- A strip across the front of a steam autoclave, above its door. It shows the pressure gauge and holds the door's upper pivot.
- Measured from the cabinet's centre at floor level (x right, y rear, z up), its face lies at y −320.
- Corner posts left and right: inner faces at x ±188, with 4.2 mm sheet screws at y −308, z 768 and 806, driven from inside.
- Above, the deck's front lip ends at z 825. Below, the door's top edge is at z 744.
- Gauge centre (125, z 785): body 60 mm, bezel 78 mm, three 2.9 mm tapping screws on a 35 mm radius, one of them straight up.
- Door pivot: M5 stud from below at (−174, −311), collar at z 747, about 10 N sideways.
- Damp room air, wiped with ethanol.
- 400 a year.

The strip is only 77 mm high and loses a 60.5 mm hole to the gauge, so its folds have to make it stiff. I take 1.2 mm DC01, laser cut, folded and powder coated, with 20 mm flanges on both sides and along the bottom.

The side flanges lie flat on the posts and take the sheet screws from inside, so none shows. The bottom flange sits at z 747, 3 mm above the door. Its 6.4 mm hole holds a clinch nut for the pivot's stud, because 1.2 mm is too thin for an M5 thread.

The top edge stays plain at z 824, since the deck's lip comes down to 1 mm above it. The price is at the gauge: the upper bezel screw's centre is only 4 mm from that edge. The bezel covers it. Edges of outline and gauge hole are broken 0.3 mm.

The model, in build123d:

```python
"""Fascia."""

from build123d import *

FRONT = -320
SKIRT_Z = 45
PANEL = 1.2
BASE_T = 2.5
OPENING = 188
STEP_Y, BAY_Y = -240, -200
PIVOT_X, PIVOT_Y = -174, -311
FASCIA_Z, FASCIA_TOP, GAUGE_X, GAUGE_Z = 747, 824, 125, 785
CLEAR = 4.8
EDGE_BREAK = 0.3  # on the cabinet's cut edges
VY = 25
SWING = 21
LEVER_T = 5
DROP_R = 281
LOCK_R = DROP_R + LEVER_T / 2
LOCK_Z = 863
DRAIN_X = -115
DRAIN_Z = 200
ELBOW_X = -75
ELBOW_Z = 330
X, Y, Z, SIDES, CUT = Vector(1, 0, 0), Vector(0, 1, 0), Vector(0, 0, 1), (-1, 1), Mode.SUBTRACT


def on(way, *points):
    """Places on a face, with z pointing out of it along way."""
    return [Plane(p, x_dir=Y if abs(way.X) > 0.9 else X, z_dir=way).location for p in points]


def spot(place, *point):
    return (place * Pos(*point)).position


AXIS = Pos(0, VY, 0)
LEVER = AXIS * Rot(0, 0, -SWING / 2)
GAUGE, DRAIN, ELBOW, SOLENOID = on(-Y, (GAUGE_X, FRONT, GAUGE_Z), (DRAIN_X, BAY_Y, DRAIN_Z), (ELBOW_X, BAY_Y, ELBOW_Z), (spot(LEVER, 0, -LOCK_R, 0).X, STEP_Y, LOCK_Z))
FASCIA_SCREWS = {s: on(X * -s, *[(s * (OPENING - PANEL), -308, z) for z in (768, 806)]) for s in SIDES}
BEZEL_HOLES = [Rot(0, 0, a) * Pos(0, 35, 2) for a in (0, 120, 240)]
DOOR_PINS = on(Z, (PIVOT_X, PIVOT_Y, SKIRT_Z + BASE_T)) + on(-Z, (PIVOT_X, PIVOT_Y, FASCIA_Z))


def holes(d, places, deep=6):
    add([place * Solid.make_cylinder(d / 2, deep, Plane((0, 0, -deep))) for place in places], mode=CUT)


def folded(along, start, end, t, *path, radii=None):
    """A strip of sheet from start to end along X or Y. One face follows the path; the metal lies to its left."""
    face = [Vector(p) for p in path]
    left = [Z.cross(b - a).normalized() for a, b in zip(face, face[1:])]
    back = [p + (a + b) * t / (1 + a.dot(b)) for p, a, b in zip(face, left[:1] + left, left + left[-1:])]
    with BuildSketch(Plane.YZ.offset(start) if along == X else Plane.XZ.offset(-start)) as section:
        Polygon(*face, *back[::-1], align=None)
        for k, r in enumerate(radii or [t] * (len(path) - 2), 1):
            inside, outside = (back[k], face[k]) if left[k - 1].cross(left[k]).Z > 0 else (face[k], back[k])
            fillet(section.vertices().sort_by_distance(inside)[0], r)
            fillet(section.vertices().sort_by_distance(outside)[0], r + t)
    extrude(section.sketch, end - start, dir=along)


def break_edges(part, t):
    """Chamfers outline, windows and vents of a sheet piece on both faces; small round holes are drawn plain."""
    skins = part.faces().filter_by(lambda f: 2 * f.area > t * f.outer_wire().length)
    edges = [e for f in skins for w in f.wires() if len(w.edges()) > 1 or w.length > 100 for e in w.edges()]
    chamfer([e for e in edges if edges.count(e) == 1], EDGE_BREAK)


def front_pan(half, z0, z1, deep):
    """The skin of door or fascia with its two upright flanges."""
    with BuildSketch(Plane.XY.offset(z0)) as section:
        with Locations((0, FRONT + deep)):
            RectangleRounded(2 * half, 2 * deep, 2 * PANEL)
            RectangleRounded(2 * (half - PANEL), 2 * (deep - PANEL), PANEL, mode=CUT)
            Rectangle(500, 100, align=(Align.CENTER, Align.MIN), mode=CUT)
    extrude(section.sketch, z1 - z0)


blank = False

with BuildPart() as part:
    front_pan(OPENING, FASCIA_Z + 3, FASCIA_TOP, 20)
    folded(X, 3 - OPENING, OPENING - 3, PANEL, (FRONT, GAUGE_Z), (FRONT, FASCIA_Z), (FRONT + 20, FASCIA_Z))
    holes(60.5, [GAUGE])
    holes(2.3, [GAUGE * place for place in BEZEL_HOLES])
    holes(CLEAR, FASCIA_SCREWS[-1] + FASCIA_SCREWS[1])
    holes(6.4, DOOR_PINS[1:])
    if not blank:
        break_edges(part, PANEL)

result = part.part
```
